This rod carries a spray nozzle below a drone's motor, with the nozzle's hose inside it. Measured up from its lower end, a bought nozzle clamps the first 17 mm on a 14 mm diameter, with a key 2.9 mm wide and 2.5 mm high on the inboard side that sets the direction of the spray fan; a silicone root with a 13.7 mm bore takes the rod from 116 to 136 mm and has two pips, up to 4.5 mm across where they leave its bore, at 126 mm, square to the key. A 6 mm hose comes from inboard, sloping down at about 45°, and has to enter below the root. The rod gets knocked and sprayed with crop chemicals, carries less than 0.1 kg, and is needed 4,000 times a year.

Stock tube does nearly all of this job: 14 mm outside with a 1 mm wall fits both neighbours, and its 12 mm bore leaves 3 mm all round the hose. In 6061-T6 a rod of 136 mm weighs about 15 g. It is sawn, so it needs no mould.

The lower end has a notch 3 mm wide and 3 mm high for the nozzle's key. The jig locates on that notch when the other holes are drilled, so the fan's direction carries through to the root.

Two 5 mm holes at 126 mm take the pips. The hose enters through a 10 mm hole in the inboard wall, centred at 102 mm. That is larger than the hose because it comes in at a slant: at 45° the hose takes 6 / cos 45° = 8.5 mm, and the 1 mm wall adds 1 mm, which makes 9.5 mm. A hole of 8.5 mm would be 1 mm too small and pinch the hose. The 10 mm hole still leaves 9 mm of whole tube below the root. Deburring matters here, as the hose rubs on this edge. Anodising protects the rod from the chemicals.

CAD program (FreeCAD, mm):

```python
"""Drop rod, upright along z. Its lower end is at z = -192, and inboard is -x."""

import FreeCAD as App
import Part
from FreeCAD import Vector

PIP_Z = -66
PIP_D = 5
ROD_D, ROD_WALL, ROD_TOP, ROD_END, HOSE_ENTRY_Z = 14, 1, -56, -192, -90
HOSE_ENTRY_D = 10  # passes a 6 mm hose at 45 degrees
ROD_NOTCH_W, ROD_NOTCH_H = 3, 3  # a key in the nozzle's clamp stands in it, and sets the nozzle square to its arm

rod = Part.makeCylinder(ROD_D / 2, ROD_TOP - ROD_END, Vector(0, 0, ROD_END))
bore = Part.makeCylinder(ROD_D / 2 - ROD_WALL, ROD_TOP - ROD_END + 2, Vector(0, 0, ROD_END - 1))

# the hose entry goes through the inboard wall only, the pip pin's hole through both walls
hose_entry = Part.makeCylinder(HOSE_ENTRY_D / 2, ROD_D / 2 + 1, Vector(-ROD_D / 2 - 1, 0, HOSE_ENTRY_Z), Vector(1, 0, 0))
pip_hole = Part.makeCylinder(PIP_D / 2, ROD_D + 2, Vector(0, -ROD_D / 2 - 1, PIP_Z), Vector(0, 1, 0))

notch = Part.makeBox(ROD_D, ROD_NOTCH_W, ROD_NOTCH_H + 1, Vector(-ROD_D, -ROD_NOTCH_W / 2, ROD_END - 1))

result = rod.cut(bore).cut(hose_entry).cut(pip_hole).cut(notch)
Part.show(result)
```
